Gripper users fit their own M8 × 1 switches, one at each end of the body. A holder must grip the barrel and let it be changed with one screw.

Datum: centre of the holder's back on the body's end face; X outward, Y across, Z along the barrel, mm.
- Barrel axis at X 5.5; outside diameter 7.79 to 7.97.
- Body: three M2.5 threads at (Y, Z) = (6.6, ±3.25) and (−6.6, 0), for screws 14 long; an upright groove with a 2.9 mouth on the centre line.
- An overhanging guide lies at Z 8.15 and reaches out to X 19.5.
- One design serves both ends. It is turned over for the second, so that the clamping screw always faces the front.
- Tightening without a switch must do no harm.
- Oil mist, up to 60 °C. 2,000 a year.

The holder has to flex a little whenever a switch is changed, and still grip firmly. Moulded PA6-GF30 does that in one piece, without a separate clamp.

Two screws fix the solid side. A 1.2 mm slit from the back into the 7.95 mm bore frees the other side as an ear, which stands 0.7 mm off the body. The third screw draws the ear in and closes the bore on the barrel. With no switch fitted, the ear lands on the body before it is overstrained. The ear turns about the web outside the bore, some 10 mm from both its back and its outer edge, so closing the 0.7 mm gap also swings its back about 0.7 mm sideways. Its screw hole is therefore 3.6 mm wide and set 0.3 mm outward, which leaves 1.8 + 0.3 − 1.25 = 0.85 mm beside the M2.5 screw. A 3.3 mm hole set 0.15 mm outward would leave 0.55 mm, enough to grip the thinnest barrel but about 0.15 mm short of landing. The ear would catch on the screw first, and hard tightening without a switch would force the two together.

The block is 12 × 20 × 16 mm, which leaves 0.15 mm under the guide. It is the same above and below its middle, so it can be turned over. A 2.8 mm key on the back finds the groove. Two pockets cored from behind thin the ear's thick plastic, and the sides have 0.5° of draft.

The part in FreeCAD (millimetres):

```python
"""Sensor bracket."""

import math

import FreeCAD as App
import Part
from FreeCAD import Vector

BRACKET_L, BRACKET_H, BRACKET_R = 12, 16, 1
BRACKET_W = 20
BRACKET_DRAFT = 0.5
SENSOR_OUT = 5.5
SENSOR_BORE = 7.95
BRACKET_WALL, KEY_W, KEY_H, KEY_L = 1.8, 2.8, 1, 12
BRACKET_SCREW_Y = 6.6
BRACKET_SCREW_PITCH = 6.5
BRACKET_HOLE, BRACKET_HEAD_D, BRACKET_HEAD_H = 3, 4.8, 2.7
BRACKET_SLIT, EAR_Y, EAR_GAP, EAR_HOLE = 1.2, -3, 0.7, 3.6  # the clamp's ear grips the thinnest barrel, and lands on the body before it is overstrained
EAR_HOLE_OUT = 0.3  # room for the ear to swing past its screw, as far as the body
EAR_POCKET_W, EAR_POCKET_H = 2.8, 3
FIXING_SCREWS = [(BRACKET_SCREW_Y, side * BRACKET_SCREW_PITCH / 2) for side in (1, -1)]
CLAMP_SCREW = (-BRACKET_SCREW_Y, 0)
ALONG_X = Vector(1, 0, 0)


def rectangle(x, w, h):
    y, z = w / 2, h / 2
    return Part.makePolygon([Vector(x, -y, -z), Vector(x, y, -z), Vector(x, y, z),
                             Vector(x, -y, z), Vector(x, -y, -z)])


def rounded_rectangle(x, y, z, w, h, r):
    corners = []
    for sy, sz, start in ((1, 1, 0), (-1, 1, 90), (-1, -1, 180), (1, -1, 270)):
        cy, cz = y + sy * (w / 2 - r), z + sz * (h / 2 - r)
        angles = [math.radians(start + a) for a in (0, 45, 90)]
        corners.append([Vector(x, cy + r * math.cos(a), cz + r * math.sin(a)) for a in angles])
    edges = []
    for i, corner in enumerate(corners):
        edges.append(Part.Arc(*corner).toShape())
        edges.append(Part.LineSegment(corner[2], corners[(i + 1) % 4][0]).toShape())
    return Part.Wire(edges)


def bracket_block():
    """The bracket without its sensor bore and slit. Its back lies at x = 0.
    Two screws fix its solid side; the third draws the ear toward the housing, and clamps the switch."""
    inset = BRACKET_L * math.tan(math.radians(BRACKET_DRAFT))
    block = Part.makeLoft([rectangle(0, BRACKET_W, BRACKET_H),
                           rectangle(BRACKET_L, BRACKET_W - 2 * inset, BRACKET_H - 2 * inset)], True, True)
    outer_edges = [e for e in block.Edges
                   if e.CenterOfMass.x > BRACKET_L - 0.01 and abs(e.CenterOfMass.z) > BRACKET_H / 4]
    block = block.makeFillet(BRACKET_R, outer_edges)
    key = Part.makeBox(KEY_H, KEY_W, KEY_L, Vector(-KEY_H, -KEY_W / 2, -KEY_L / 2))
    block = block.fuse(key).removeSplitter()
    core_l = BRACKET_L - BRACKET_HEAD_H
    for y, z in (*FIXING_SCREWS, CLAMP_SCREW):
        block = block.cut(Part.makeCylinder(BRACKET_HEAD_D / 2, BRACKET_HEAD_H, Vector(core_l, y, z), ALONG_X))

    # The ear stands off the housing; its two pockets and the screw holes are cored from behind
    block = block.cut(Part.makeBox(EAR_GAP, BRACKET_W, BRACKET_H,
                                   Vector(0, EAR_Y - BRACKET_W, -BRACKET_H / 2)))
    inset = core_l * math.tan(math.radians(BRACKET_DRAFT))
    cores = [Part.makeCone(BRACKET_HOLE / 2, BRACKET_HOLE / 2 - inset, core_l, Vector(0, y, z), ALONG_X)
             for y, z in FIXING_SCREWS]
    cores.append(Part.makeCone(EAR_HOLE / 2, EAR_HOLE / 2 - inset, core_l,
                               Vector(0, -BRACKET_SCREW_Y - EAR_HOLE_OUT, 0), ALONG_X))
    pocket_y = (EAR_POCKET_W - BRACKET_W) / 2 + BRACKET_WALL
    pocket_z = (BRACKET_H - 2 * BRACKET_WALL - EAR_POCKET_H) / 2
    for z in (-pocket_z, pocket_z):
        cores.append(Part.makeLoft([
            rounded_rectangle(0, pocket_y, z, EAR_POCKET_W, EAR_POCKET_H, BRACKET_R / 2),
            rounded_rectangle(core_l, pocket_y, z, EAR_POCKET_W - 2 * inset, EAR_POCKET_H - 2 * inset,
                              BRACKET_R / 2 - inset),
        ], True, True))
    for core in cores:
        block = block.cut(core)
    return block


def bracket_clamp():
    """The sensor bore, and the slit that parts the ear from the back."""
    bore = Part.makeCylinder(SENSOR_BORE / 2, BRACKET_H, Vector(SENSOR_OUT, 0, -BRACKET_H / 2))
    slit = Part.makeBox(SENSOR_OUT, BRACKET_SLIT, BRACKET_H, Vector(0, EAR_Y, -BRACKET_H / 2))
    return bore.fuse(slit)


bracket = bracket_block().cut(bracket_clamp())

result = bracket.removeSplitter()
Part.show(result)
```
